Telescopic crane boom, steel tubes one inside the other: the tail of each moving tube needs sliding pads on its side walls. The gap from wall to wall is 17 mm. Leave up to 2 mm of it for shims and play. The pads sit beside the tube's corners, where a rope limits their width to 22 mm.

The twist of the load can put 20 kN on a single pad. The motion is slow, 0.1 m/s, with grease now and then. The pads wear and will be replaced, and their fixing can be reached only from the sliding side. No metal may touch the opposite wall before 2 mm has worn away. A pad must ride over small weld beads and dirt without catching. Eight per boom, 800 a year.

The pad is a 150 x 20 x 15 mm strip. With a 1.5 mm shim behind it, 0.5 mm of play is left in the gap.

It is sawn from PA6, which slides on greased steel and is softer than the tube it rubs on. The ends are sawn square, each with a lead-in cut into the sliding face, 3 mm deep and 8 mm long. Ends that only lean back by 20° from square would leave an edge of 110° at the sliding face, and a bead would meet a slope 70° steep, so the pad would catch on beads and dirt. The lead-in's slope is about 20°, stays 3 mm clear of the screw seats, and is still 1 mm deep when the pad has worn by 2 mm.

It is screwed on from the sliding side by two M6 countersunk screws, 110 mm apart. Their seats are 17.4 mm wide at the surface, which sinks the heads 2 mm: the pad can wear by that much before steel shows. The seats leave only 1.3 mm of nylon at each side, which is the price of the narrow strip.

After lead-ins and seats, 2,200 mm² of sliding face remains. At 20 kN that is 9.1 MPa, acceptable for slow, greased nylon.

The model, in OpenSCAD:

```openscad
// Tail side pad.

$fn = 96;

PAD = [150, 20];
SIDE_PAD_T = 15;
PAD_LEAD_IN = [8, 3];  // length and depth, at each end of the sliding face
PAD_HOLES = [[-55, 0], [55, 0]];
PAD_WEAR = 2;
CLEAR_6 = 6.6;
eps = 0.01;

function sunk_head(d) = 2.24 * d;  // ISO 10642

PAD_SINK = sunk_head(6) + 2 * PAD_WEAR;
t = SIDE_PAD_T;

half = PAD[0] / 2;
r = PAD_SINK / 2;
lead = PAD_LEAD_IN[0];
depth = PAD_LEAD_IN[1];

// Upright holes.
module bores(d, points, z0, z1) {
    for (p = points)
        translate([p[0], p[1], z0 - eps])
            cylinder(d = d, h = z1 - z0 + 2 * eps);
}

difference() {
    rotate([90, 0, 0])
        linear_extrude(PAD[1], center = true)
            polygon([
                [-half, 0], [half, 0], [half, t - depth],
                [half - lead, t], [lead - half, t], [-half, t - depth]
            ]);

    bores(CLEAR_6, PAD_HOLES, 0, t);

    for (p = PAD_HOLES)
        translate([p[0], p[1], t - r])
            cylinder(r1 = 0, r2 = r + eps, h = r + eps);
}
```
